- Joins the hinge of a spray drone's nose or tail arm to the frame's two horizontal plates.
- Datum: the point where the arm's axis crosses the middle of the part's thickness. The axis rises 9° outward.
- Plates: inner faces 25.4 mm above and 34.6 mm below the datum. Each has two 5.5 mm holes 25 mm either side of centre and a 6 mm spring-pin hole between them. The upper row is 3.2 mm inboard of the datum, the lower 4.7 mm outboard.
- Hinge: its base is square to the arm's axis, 58 mm across at most, with four M5 threads on a 37 mm circle at 45°.
- A power cable in a braided sleeve passes along the axis. On the tail arm its sealing bung needs a 24 mm bore; on the nose arm there is no bung.
- Load: 265 N of thrust, 552 mm from the hinge's base.
- Wet, with farm chemicals.
- 2,000 a year.

The thrust gives 265 N × 0.552 m = 146 N·m. Over the 60 mm between the plates that is a couple of 2.4 kN, so I want solid metal with good threads. I saw the block from 16 × 64 mm flat bar in 6061-T6.

The two saw cuts lean 9° to the bar. The block then stands square to the arm while its ends lie flat on the plates, and the hinge needs no wedge. The M5 holes in those ends run square to the plates, so they lean in the bar. I let each one cross the middle of the thickness 5 mm below the surface, which leaves about 4.5 mm of wall at the worst place. The threads are 11 mm deep.

A blind 6 mm hole between each pair takes the spring pin, so the screws needn't carry the shear. Clearance holes for the hinge screws and the 24 mm bore go straight through. The nose arm has no bung, and its power cable would chafe on sharp edges, so the bore has a 0.5 mm chamfer at both ends. Every hole is drilled in a jig. Anodising protects it from the spray.

CAD program (CadQuery, mm):

```python
"""End block. The origin is the datum; x runs outward along the arm's axis and z along the bar, so the plates lean 9° here."""

from math import cos, radians, sin
import cadquery as cq

PITCH = {3: 0.5, 4: 0.7, 5: 0.8, 6: 1, 12: 1.5}  # ISO metric coarse; M12 is fine
CLEAR = {3: 3.4, 4: 4.5, 5: 5.5, 6: 6.6}
SIDES = (1, -1)
ARM_Z = 565
END_PIVOT, END_RISE = (0, 400, 579), 9
ROOT_BASE = -52
ROOT_PCD = 37
CABLE_BORE = 24
FRAME_H = 60
FLOOR_Z, DECK_Z = ARM_Z - FRAME_H / 2, ARM_Z + FRAME_H / 2
SHEAR_PIN = (6, 10)
SHEAR_PIN_IN = 6
END_BLOCK_T, END_BLOCK_W, END_BLOCK_SCREW = 16, 64, 25

s, c = sin(radians(END_RISE)), cos(radians(END_RISE))
middle_z = END_PIVOT[2] + (ROOT_BASE - END_BLOCK_T / 2) * s  # height of the block's middle in the frame


def plate_z(z, x):
    """Where the plate at height z in the frame crosses x in the block."""
    return (z - middle_z - x * s) / c


def drill(*profile):
    """A drill along +z from the origin, from its (radius, depth) points."""
    return cq.Workplane("XZ").polyline([(0, 0), *profile]).close().revolve(360, (0, 0), (0, 1)).val()


def tapped(size, thread):
    """A blind tapped hole; the thread stands at its major diameter."""
    d, depth = size - PITCH[size], thread + 3 * PITCH[size]
    return drill((size / 2, 0), (size / 2, thread), (d / 2, thread), (d / 2, depth), (0, depth + 0.3 * d))


def pin_hole():
    d, depth = SHEAR_PIN[0], SHEAR_PIN_IN + 0.5
    return drill((d / 2, 0), (d / 2, depth), (0, depth + 0.3 * d))


half = END_BLOCK_T / 2
block = (
    cq.Workplane("XZ")
    .polyline([(-half, plate_z(FLOOR_Z, -half)), (half, plate_z(FLOOR_Z, half)),
               (half, plate_z(DECK_Z, half)), (-half, plate_z(DECK_Z, -half))])
    .close()
    .extrude(END_BLOCK_W / 2, both=True)
)

bores = (
    cq.Workplane("YZ")
    .circle(CABLE_BORE / 2)
    .polarArray(ROOT_PCD / 2, 45, 360, 4)
    .circle(CLEAR[5] / 2)
    .extrude(END_BLOCK_T, both=True)
)
block = block.cut(bores)

# The holes stand square to the plates and cross the block's middle plane 5 deep
screw, pin = tapped(5, 11), pin_hole()
for z, into in ((DECK_Z, -1), (FLOOR_Z, 1)):
    x = -into * 5 * s
    place = cq.Plane(origin=(x, 0, plate_z(z, x)), xDir=(0, 1, 0), normal=(into * s, 0, into * c)).location
    for side in SIDES:
        block = block.cut(cq.Workplane(obj=screw.moved(place * cq.Location((side * END_BLOCK_SCREW, 0, 0)))))
    block = block.cut(cq.Workplane(obj=pin.moved(place)))

# both edges of the cable's bore, against chafing
block = block.edges("%CIRCLE").edges(cq.selectors.RadiusNthSelector(-1)).chamfer(0.5)

result = block
```
